Design the lower anchor of the gas spring that lifts a bag sealer's arm. It hangs under a flat steel ceiling, on two M6 screws that pass up through it into the hinge above. Datum is the first screw's axis at the ceiling; the second is 19.5 mm to the right. The spring's ball centre must lie 33 mm in front of the datum and 82.5 mm below it. Its stud runs left to right: the seat is 9 mm left of the ball centre, and an M6 thread with a lock nut goes on to the left. The spring's 15 mm tube stands almost upright above the ball and leans under 3 degrees as the arm moves. It pushes down with up to 150 N. A side wall stands 25 mm left of the datum, a rear wall 23 mm behind, the floor 105 mm below. Yearly need: 1,500, for dry indoor use.

The ball must hang under the ceiling with its stud lying sideways, and one fold gives both faces: an L in 3 mm galvanised steel, laser cut and bent to a 3 mm inside radius. The upper flange takes the two screws. The leg's face lies 9 mm left of the ball centre, so the 15 mm tube passes it with 1.5 mm to spare.

The leg starts 33 mm wide, slants forward to the ball and ends 22 mm wide, with 6 mm corner radii. The push acts 10.5 mm off the sheet's middle: 150 x 10.5 = 1,575 Nmm. At the 6.5 mm stud hole the leg is 28.1 mm wide and 21.6 mm remains, 32 mm³, so 49 MPa.

The first screw hole ends only 2.7 mm from the start of the bend. Cut before folding it would be pulled oval, so it is drilled afterwards.

The part in CadQuery (millimetres):

```python
"""Spring bracket. Hangs on the hinge screws; its toe carries the gas spring's ball stud.

Drawn in its place in the sealer: x to the right, y to the rear, z up from the table. The brief's datum is at (-34, 675, 114.5).
"""

import cadquery as cq

WIDTH = 125
HEIGHT = 110
SHEET = 1.5
FLOOR = 8  # height of the feet
TOP = FLOOR + HEIGHT
UNDER = TOP - SHEET
STIFF_Y = (34, 694)
STIFF_T = 2
CEILING = UNDER - STIFF_T
BRACKET_T = 3
SEAL_X = -34
PIVOT_Y = 687
BLOCK_W = 40
BLOCK_Y = (-26, 9)
BLOCK_LEFT = -12.5
BLOCK_SCREWS = [(0, -12), (19.5, -12)]
BALL_Y = 642
BALL_Z = 32
BALL_RISE = 9
CLEAR = {3: 3.4, 4: 4.5, 5: 5.5, 6: 6.6}

leg, toe = SEAL_X - BALL_RISE, 11  # inner face of the leg, reach of the toe around the ball
front, rear, knee = PIVOT_Y + BLOCK_Y[0], STIFF_Y[1], CEILING - 20
tip, end = BALL_Y - toe, SEAL_X + BLOCK_LEFT + BLOCK_W

outline = (
    cq.Workplane("YZ")
    .polyline([(front, TOP), (front, knee), (tip, BALL_Z + toe), (tip, BALL_Z - toe), (BALL_Y + toe, BALL_Z - toe),
               (rear, knee), (rear, TOP)])
    .close()
    .extrude(WIDTH, both=True)
    .edges("|X").edges("not >Z").fillet(6)
)

# sheet folded once, from the leg to the ceiling
sheet = (
    cq.Workplane("XZ", origin=(0, rear, 0))
    .polyline([(leg - BRACKET_T, BALL_Z - toe), (leg - BRACKET_T, CEILING), (end, CEILING),
               (end, CEILING - BRACKET_T), (leg, CEILING - BRACKET_T), (leg, BALL_Z - toe)])
    .close()
    .extrude(rear - tip)
    .edges("<X and >Z").fillet(2 * BRACKET_T)
    .edges(cq.selectors.NearestToPointSelector((leg, (tip + rear) / 2, CEILING - BRACKET_T))).fillet(BRACKET_T)
)

bracket = (
    sheet.intersect(outline)
    .copyWorkplane(cq.Workplane("XY", origin=(SEAL_X, PIVOT_Y, CEILING)))
    .pushPoints(BLOCK_SCREWS)
    .hole(CLEAR[6], BRACKET_T)
    .copyWorkplane(cq.Workplane("YZ", origin=(SEAL_X, BALL_Y, BALL_Z)))
    .hole(6.5)
)

result = bracket
```
